Design the catch that keeps a pruner shut in the pocket. The thumb of either hand must be able to work it.

Its pivot is the datum. It turns on a boss 8.4 mm across and 7 mm thick on one handle, held by a rivet that is 3.5 mm thick through the boss and the near side and 2.5 mm at the far side. The boss's far face has a 0.25 mm rounded step that begins 2.5 mm from the centre, on the side facing the grip when the latch is parked.

On the other handle is a catch in a lug 4 mm thick. With the jaws shut its face is 10.7 mm from the pivot, beside a notch 3 mm wide that opens downward. The handles' spring pulls there with 20 N. Parked, the latch hangs along a grip 15.5 mm thick; it swings up about 85° to lock. It must stay where it is put, in rain and dirt. 100,000 a year.

A part that must grip its own pivot and resist rust can be a single stirrup of 1.2 mm stainless 420 strip, blanked, folded and spring tempered. The legs are formed 4° further in than they sit, so the eyes pinch the boss and friction holds the latch in place.

The bow's outer face is 13.4 mm from the pivot, which puts its inner face 12.2 mm out, beyond the catch. The 20 N then pulls along the legs and through the pivot, so it does not swing the latch open. 

On the way out the legs spread at 55° into two ears, 19.8 mm across. They stand about 2 mm above each face of the grip, within reach of either thumb. The far eye has a flat 2.8 mm from its centre, which drops behind the boss's step when parked. The eyes are punched 3.7 and 2.7 mm for the stepped rivet.

CAD program (CadQuery, mm):

```python
"""Latch. A spring-tempered stirrup: two eyes on the rivet, two thumb ears, and a bow that swings up behind the catch."""

from math import cos, hypot, radians, tan
import cadquery as cq

RIVET_D = 3.5
TAIL_D = 2.5
EYE_PLAY = 0.2
LATCH_L = 13.4
LATCH_W = 2.4
EYE_D = 7.6
NUB_R, NUB_ANGLE = 0.6, 50  # on the eyes' rims, each side of the leg
LATCH_T = 1.2
LATCH_GAP = 7
LATCH_BEND_R = 1.8
SPLAY_AT, SPLAY = 5.5, 55  # the legs spread into ears that stand 2 above the grips, for the thumb
EYE_FLAT = 2.8
CHEEK = LATCH_GAP / 2 + LATCH_T


def latch_block(offset, splay_r, bow_r):
    """The block within the latch's strip, its sides set off from the middle of the strip."""
    eye, bow = CHEEK - LATCH_T / 2, LATCH_L - LATCH_T / 2 + offset
    splay = radians(SPLAY)
    side = [
        (-EYE_D, eye + offset),
        (SPLAY_AT - offset * tan(splay / 2), eye + offset),
        (bow, eye + (bow - SPLAY_AT) * tan(splay) + offset / cos(splay)),
    ]
    return (
        cq.Workplane("XZ")
        .polyline(side + [(x, -z) for x, z in reversed(side)])
        .close()
        .extrude(EYE_D, both=True)
        .edges("|Y").edges(">>X[1]").fillet(splay_r)
        .edges("|Y").edges(">X").fillet(bow_r)
    )


outer = latch_block(LATCH_T / 2, LATCH_BEND_R, LATCH_BEND_R + LATCH_T)
inner = latch_block(-LATCH_T / 2, LATCH_BEND_R + LATCH_T, LATCH_BEND_R)
strip = outer.cut(inner)

leg = cq.Workplane("XY").box(2 * LATCH_L, LATCH_W, 2 * LATCH_L, centered=(False, True, True))
nubs = (
    cq.Workplane("XY")
    .polarArray(EYE_D / 2, -NUB_ANGLE, 2 * NUB_ANGLE, 2)
    .circle(NUB_R)
    .extrude(LATCH_L, both=True)
)
outline = (
    cq.Workplane("XY")
    .circle(EYE_D / 2)
    .extrude(LATCH_L, both=True)
    .union(leg)
    .union(nubs)
    .edges("|Z")
    .filter(lambda e: e.Center().x > 0 and abs(hypot(e.Center().x, e.Center().y) - EYE_D / 2) < 0.01)
    .fillet(NUB_R)
)

flat = (
    cq.Workplane("XY")
    .box(EYE_D, EYE_D, LATCH_GAP, centered=(True, False, True))
    .translate((0, -EYE_FLAT - EYE_D, -CHEEK))
)
tail_hole = cq.Workplane("XY").circle((TAIL_D + EYE_PLAY) / 2).extrude(LATCH_L, both=True)
rivet_hole = cq.Workplane("XY").circle((RIVET_D + EYE_PLAY) / 2).extrude(LATCH_GAP)

result = strip.intersect(outline).cut(flat).cut(tail_hole).cut(rivet_hole)
```
